- Closes the front of a robot's lower leg and ties its two side cheeks together, so that they resist sideways pushes as one.
- Datum: knee axis at mid-width; x outward, y across, z up, mm.
- The cheeks' inner faces are at y = ±23.0 at z = -65.5 and at y = ±19.8 at z = -87.3, leaning in by 8.3°.
- Clearance holes for M2 in each cheek, in x and z: (44, -65.5) and (46.5, -87.3). Screws come from outside. The leg is open at the back.
- The cheeks' front edges run from x = 46 at z = -42 to x = 55 at z = -120.
- Load: 16 N sideways at a foot 137 below the knee.
- 3,000 a year.

Nuts would have to be held from behind and would ride on the bends, so the threads are in this part. It is a shallow channel whose two flanges lie flat against the cheeks, laser-cut and bent from 5052. At 2.28 mm, an M2 thread in the flange is longer than its diameter, and no nuts are needed.

The cheeks close downward, so the channel tapers, from about 48 mm wide at the top to 37 mm at the bottom, over a length of 36 mm. Its front tilts by 6.6° to follow the cheeks' edges. As a plate across the leg it resists racking in its own plane, where sheet is stiff, and a chevron window still leaves full-width bands above and below.

The screws lie about 6 mm behind the front face, only 1.3 mm past the end of the bend. Threads cut in the flat would be distorted there, so the holes are drilled and tapped in a jig after bending.

CAD program (build123d, mm):

```python
"""Shin face. A tapered channel whose flanges lie flat on the insides of the cheeks.

The origin is the middle of the top edge, on the back of the front plate: (47.0, 0, -59.8) from the knee axis.
Here x runs down the plate, y across and z out of its front."""

import math
from build123d import *

THICK = 1.9
STOUT = 2.28  # gives an M2 thread more than one diameter
CORNER_R = 1.5
FORK = 26.5  # from mid-width to the inner face of each cheek, above its crease
CREASE, LEAN = 41.5, 8.3
FACE_HOLES = [(24, 44), (46, 46.5)]  # down the cheek from its crease, and outward
FACE_TOP, FACE_OUT, FACE_TILT, FACE_L, FACE_FLANGE = 59.5, 49.3, 6.6, 36, 6
CHEVRON = [(16, 0), (10.5, 9.5), (18.5, 8.5), (24.5, 0)]


def sin(angle):
    return math.sin(math.radians(angle))


def cos(angle):
    return math.cos(math.radians(angle))


def flange(sheet, at, heading, angle, t):
    """The plane of a flange that is bent off a sheet at a point; its x runs on from the end of the bend. A positive angle folds up."""
    centre = Pos(0, 0, 2 * t if angle > 0 else -t)
    return Plane(sheet.location * Pos(*at) * Rot(0, 0, heading) * centre * Rot(0, -angle, 0) * centre.inverse())


def bend(sheet, at, heading, angle, t, width):
    """Adds that bend to the part in hand, and gives the flange's plane."""
    edge = Plane(sheet.location * Pos(*at) * Rot(0, 0, heading))
    with BuildSketch(Plane(edge.origin, x_dir=edge.y_dir, z_dir=edge.x_dir)) as section:
        Rectangle(width, t, align=(Align.CENTER, Align.MIN))
    centre, way = (2 * t, -1) if angle > 0 else (-t, 1)
    revolve(section.sketch, Axis(edge.from_local_coords((0, 0, centre)), edge.y_dir * way), abs(angle))
    return flange(sheet, at, heading, angle, t)


def on(plane, x, y, z=0):
    return plane.location * Pos(x, y, z)


START = (Align.MIN, Align.CENTER)
UPPER_CHEEK = Plane.XZ.offset(FORK)
LOWER_CHEEK = flange(UPPER_CHEEK, (0, -CREASE), -90, -LEAN, THICK)
FACE = Plane((FACE_OUT, 0, -FACE_TOP), x_dir=(sin(FACE_TILT), 0, -cos(FACE_TILT)), z_dir=(cos(FACE_TILT), 0, sin(FACE_TILT))).offset(-STOUT)

cheek = Plane(FACE.location.inverse() * LOWER_CHEEK.location)
out = cheek.z_dir
heading, angle = math.degrees(math.atan2(out.Y, out.X)), math.degrees(math.acos(out.Z))

def edge(x):
    return x, (out.dot(cheek.origin) - 2 * STOUT - out.X * x + out.Z * STOUT) / out.Y

with BuildPart() as face:
    with BuildSketch():
        Polygon((0, 0), edge(0), edge(FACE_L), (FACE_L, 0), align=None)
    extrude(amount=STOUT)
    width = math.dist(edge(0), edge(FACE_L))
    with BuildSketch(bend(Plane.XY, edge(FACE_L / 2), heading, -angle, STOUT, width)) as tab:
        Rectangle(FACE_FLANGE, width, align=START)
        fillet(tab.vertices().group_by(Axis.X)[-1], CORNER_R)
    extrude(amount=STOUT)
    with Locations(*[on(cheek, x, y) for x, y in FACE_HOLES]):
        Hole(1, 2 * STOUT)  # tapped M2
    mirror(about=Plane.XZ)
    with BuildSketch():
        Polygon(*CHEVRON[::-1], *[(x, -y) for x, y in CHEVRON[1:-1]], align=None)
    extrude(amount=STOUT, dir=(0, 0, 1), mode=Mode.SUBTRACT)

result = face.part
```
